The servo's housing is open underneath, and this part closes it. It also keeps the motor and the circuit board in place. Measure from the centre of the joint face, heights upward.

- Housing above: 40.2 x 20.2 mm outside, 38.2 x 18.2 mm inside. Columns of 2.2 mm radius round the screws fill its corners, a cradle round the motor starts at +1.0, and the -x wall has a notch for the lead's relief, 6.4 mm wide and up to +0.45.
- Motor at x 9.4: its 17 mm can ends at -3.0, a 6 mm tail at -4.2, and two solder tags, at y ±6.5, at -4.6. It hangs on pegs 1.2 mm long and mustn't slip off them.
- Board: underside at +6.0. Push it up against ledges at x -13.5 and -5.5, near y ±8.
- Four 2 mm screws at (±17.9, ±7.9); their heads, 3.8 x 1.66 mm, bear at -4.84.
- Lead's rubber relief at the -x end, centred at -0.7: a 6.4 x 2.6 mm groove for a 1 mm wall, with a 7.6 x 4 x 1.2 mm flange inside.

The only steady load is the screws' clamping. Indoor dust, no water. We need 50,000 a year.

Everything here faces up or down, so one straight-pull moulding does it, in PA6-GF30 for stiffness under the screws.

Four slender pillars rise from the floor to the board. They end 0.03 mm too high, and their chamfered tips crush, so at nominal size the board is clamped. If the pillars come out 0.1 mm short and the housing's ledges 0.1 mm high, it has 0.17 mm of play. A low ring stops 0.4 mm short of the motor's tail: far less than the 1.2 mm pegs, so the motor can't leave them. Allow 0.2 mm for the motor's length and 0.1 mm for each of the two mouldings, and they can together be out by 0.4 mm. With a gap of only 0.1 mm, the screws would then press on a long motor, which would stand 0.3 mm too low. With a short one the gap grows to 0.8 mm, and 0.4 mm of the pegs still holds. The step in the side walls also lies 0.4 mm under the can's rim, the same as the floor under the solder tags.

Lips 0.8 mm thick stand 0.9 mm into the housing, with 0.1 mm of play, to locate the cover. They also shield part of the seam from dust. Under each screw head the corner is solid up to the joint, 4.8 mm, so clamping doesn't bend the floor. The head recesses are open at the corners.

The notch for the relief is cut so that, with the housing's half, it is 2.3 mm high. That squeezes the 2.6 mm groove by 0.3 mm.

The model, in FreeCAD:

```python
"""Bottom cover, the right way up. z = 0 lies 6.5 mm below the joint face. The middle case is the housing above."""

import math
import FreeCAD as App
import Part
from FreeCAD import Vector

LENGTH, WIDTH, CORNER_R = 40, 20, 0.9
FLARE = 0.1  # a side at the lower seam; from there the middle case narrows by its draft
DRAFT, STEP_DRAFT = 0.6, 1
BASE_Z = 0.3
LOWER_SEAM = 6.5
EDGE_R, LEAD_IN = 0.2, 0.3
WALL, ROOF, SKIN = 1, 1.2, 0.8  # the housing's side walls; this cover's floor; between the screw heads' recesses and the room
LIP_T = 0.8
LIP_H = 1
PLAY = 0.1
MOTOR_GAP = 0.4  # under the motor's can and tail, for the scatter of the motor and the two mouldings
INNER_R = 0.25
BEVEL_W, BEVEL_H = 0.8, 2.4
SCREW_X, SCREW_Y, HEAD_ROOM = 35.8, 15.8, 2.3
HEAD_H = 1.66
SCREW_HOLE = 2.2
COLUMN_R = 2.2
# Module and teeth; the gears' data serve here only to place the motor
MOTOR_PINION, FIRST_WHEEL = (0.3, 10), (0.3, 46)
THIRD_PINION, OUTPUT_WHEEL = (0.5, 10), (0.5, 34)
PRESS = 0.03
BREAK = 0.1
OUT_X = -10
LEDGE_XS = (-13.5, -5.5)
PILLAR_T, PILLAR_W, PILLAR_Y = 1.3, 1.6, 8  # the bottom cover's pillars press the board against the ledges
MOTOR_D = 17
MOTOR_L = 21
MOTOR_Z = 24.5
TAIL_D = 6
TAIL_H = 1.2
BOARD_Z = 12.5
LEAD_Z = 5.8
FLANGE_W, FLANGE_H, FLANGE_T = 7.6, 4, 1.2
GROOVE_W = 6.4
NOTCH_H = 2.3


def lean(height, angle=DRAFT):
    return height * math.tan(math.radians(angle))


def centres(pinion, wheel):
    module, teeth = pinion
    return module * (teeth + wheel[1]) / 2


CENTRE_X = OUT_X + centres(THIRD_PINION, OUTPUT_WHEEL)
MOTOR_X = CENTRE_X + centres(MOTOR_PINION, FIRST_WHEEL)
SCREWS = [(i * SCREW_X / 2, j * SCREW_Y / 2) for i in (-1, 1) for j in (-1, 1)]
FOOT_L, FOOT_W = LENGTH + 2 * FLARE, WIDTH + 2 * FLARE
WALL_X = -FOOT_L / 2


def edges_at(shape, z):
    """The edges that lie flat at this height."""
    return [e for e in shape.Edges
            if all(abs(v.Z - z) < 1e-4 for v in e.Vertexes) and abs(e.CenterOfMass.z - z) < 1e-4]


def box(length, width, height, x, y, z):
    """A box centred on x and y that stands on z."""
    return Part.makeBox(length, width, height, Vector(x - length / 2, y - width / 2, z))


def rectangle(length, width, z):
    x, y = length / 2, width / 2
    return Part.makePolygon([Vector(-x, -y, z), Vector(x, -y, z), Vector(x, y, z), Vector(-x, y, z), Vector(-x, -y, z)])


def rounded_rectangle(length, width, radius, z):
    x, y = length / 2 - radius, width / 2 - radius
    arcs = []
    for k, (i, j) in enumerate([(1, 1), (-1, 1), (-1, -1), (1, -1)]):
        circle = Part.Circle(Vector(i * x, j * y, z), Vector(0, 0, 1), radius)
        arcs.append(Part.Arc(circle, k * math.pi / 2, (k + 1) * math.pi / 2).toShape())
    edges = []
    for arc, following in zip(arcs, arcs[1:] + arcs[:1]):
        start, end = arc.valueAt(arc.LastParameter), following.valueAt(following.FirstParameter)
        edges += [arc, Part.LineSegment(start, end).toShape()]
    return Part.Wire(edges)


def corner_blocks(radius, height):
    """Four blocks that fill the case's corners, each rounded about its screw."""
    block = Part.Face(rounded_rectangle(4 * radius, 4 * radius, radius, 0)).extrude(Vector(0, 0, height))
    x, y = SCREW_X / 2 + radius, SCREW_Y / 2 + radius
    return [block.translated(Vector(i * x, j * y, 0)) for i in (-1, 1) for j in (-1, 1)]


def room_outline(length, width, column_r, z):
    """A rectangle whose corners give way to the screw columns."""
    x, y = SCREW_X / 2, SCREW_Y / 2
    mid = column_r * math.sqrt(0.5)
    edges, first, last = [], None, None
    for i, j in [(1, 1), (-1, 1), (-1, -1), (1, -1)]:
        points = [
            Vector(i * length / 2, j * (y - column_r), z),
            Vector(i * x, j * (y - column_r), z),
            Vector(i * (x - mid), j * (y - mid), z),
            Vector(i * (x - column_r), j * y, z),
            Vector(i * (x - column_r), j * width / 2, z),
        ]
        if i * j < 0:
            points.reverse()
        if last is None:
            first = points[0]
        else:
            edges.append(Part.LineSegment(last, points[0]).toShape())
        edges.append(Part.LineSegment(points[0], points[1]).toShape())
        edges.append(Part.Arc(points[1], points[2], points[3]).toShape())
        edges.append(Part.LineSegment(points[3], points[4]).toShape())
        last = points[4]
    edges.append(Part.LineSegment(last, first).toShape())
    return Part.Wire(edges)


def inner_room(length, width, mouth, end, column_r=COLUMN_R, blend=INNER_R):
    """The drafted room between the walls and the screw columns, from its mouth to its closed end."""
    inset = lean(abs(end - mouth))
    room = Part.makeLoft([
        room_outline(length, width, column_r, mouth),
        room_outline(length - 2 * inset, width - 2 * inset, column_r + inset, end),
    ], True, True)
    upright = [e for e in room.Edges if abs(e.CenterOfMass.z - (mouth + end) / 2) < 0.01]
    at_walls = [e for e in upright
                if min(length / 2 - abs(e.CenterOfMass.x), width / 2 - abs(e.CenterOfMass.y)) < INNER_R]
    return room.makeFillet(blend, at_walls + edges_at(room, end))


floor, wall = BASE_Z + ROOF, WALL + PLAY + LIP_T
recesses = corner_blocks(HEAD_ROOM, HEAD_H)
room = inner_room(FOOT_L - 2 * wall, FOOT_W - 2 * wall, LOWER_SEAM, floor, HEAD_ROOM + SKIN)
lip_from, lip_to = -SCREW_X / 2 + COLUMN_R + LEAD_IN, MOTOR_X - MOTOR_D / 4
end_from, end_to = FLANGE_W / 2 + 2 * LEAD_IN, SCREW_Y / 2 - COLUMN_R - LEAD_IN

step = lean(LOWER_SEAM - BASE_Z - BEVEL_H, STEP_DRAFT)
sections = [(0, LOWER_SEAM), (step, BASE_Z + BEVEL_H), (step + BEVEL_W, BASE_Z)]
cover = Part.makeLoft([
    rounded_rectangle(FOOT_L - 2 * inset, FOOT_W - 2 * inset, CORNER_R + FLARE - inset, z) for inset, z in sections
], True, True)
cover = cover.cut(recesses)

# Room for the motor's end, the wires and the strain relief
cover = cover.cut(room)
motor_end = MOTOR_Z - MOTOR_L - MOTOR_GAP
cover = cover.cut(Part.makeCylinder(MOTOR_D / 2 + EDGE_R, LOWER_SEAM - motor_end, Vector(MOTOR_X, 0, motor_end)))
flange_h = FLANGE_H + 2 * EDGE_R
cover = cover.cut(box(2 * FLANGE_T, FLANGE_W + 2 * EDGE_R, flange_h, WALL_X + WALL + FLANGE_T, 0, LEAD_Z - flange_h / 2))
cover = cover.cut(box(2 * WALL, GROOVE_W, NOTCH_H, WALL_X, 0, LEAD_Z - NOTCH_H / 2))

# Ring that keeps the motor on its pegs, and lips for the middle case
ring_h = MOTOR_Z - MOTOR_L - TAIL_H - MOTOR_GAP - floor
ring_at = Vector(MOTOR_X, 0, floor)
ring = Part.makeCylinder(TAIL_D / 2, ring_h, ring_at).cut(Part.makeCylinder(TAIL_D / 2 - LIP_T, ring_h, ring_at))
cover = cover.fuse(ring).removeSplitter()
lips = []
for i in (-1, 1):
    lips.append(box(lip_to - lip_from, LIP_T, LIP_H - BREAK,
                    (lip_from + lip_to) / 2, i * (FOOT_W / 2 - wall + LIP_T / 2), LOWER_SEAM))
    for j in (-1, 1):
        lips.append(box(LIP_T, end_to - end_from, LIP_H - BREAK,
                        i * (FOOT_L / 2 - wall + LIP_T / 2), j * (end_from + end_to) / 2, LOWER_SEAM))
cover = cover.fuse(lips).removeSplitter()
outer = [e for e in edges_at(cover, LOWER_SEAM + LIP_H - BREAK)
         if abs(e.CenterOfMass.y) > FOOT_W / 2 - WALL - 2 * PLAY or abs(e.CenterOfMass.x) > FOOT_L / 2 - WALL - 2 * PLAY]
cover = cover.makeChamfer(LEAD_IN, outer)

# Four pillars under the middle case's ledges; their tips are crushed against the board
inset = lean(BOARD_Z + PRESS - floor)
pillar = Part.makeLoft([
    rectangle(PILLAR_T, PILLAR_W, floor),
    rectangle(PILLAR_T - 2 * inset, PILLAR_W - 2 * inset, BOARD_Z + PRESS),
], True, True)
pillars = [pillar.translated(Vector(x, side * PILLAR_Y, 0)) for x in LEDGE_XS for side in (-1, 1)]
cover = cover.fuse(pillars).removeSplitter()
cover = cover.makeChamfer(LEAD_IN, edges_at(cover, BOARD_Z + PRESS))

# Screw holes
hole_h = LOWER_SEAM - HEAD_H
cover = cover.cut([
    Part.makeCone(SCREW_HOLE / 2, SCREW_HOLE / 2 + lean(hole_h), hole_h, Vector(x, y, HEAD_H)) for x, y in SCREWS
])

result = cover
Part.show(result)
```
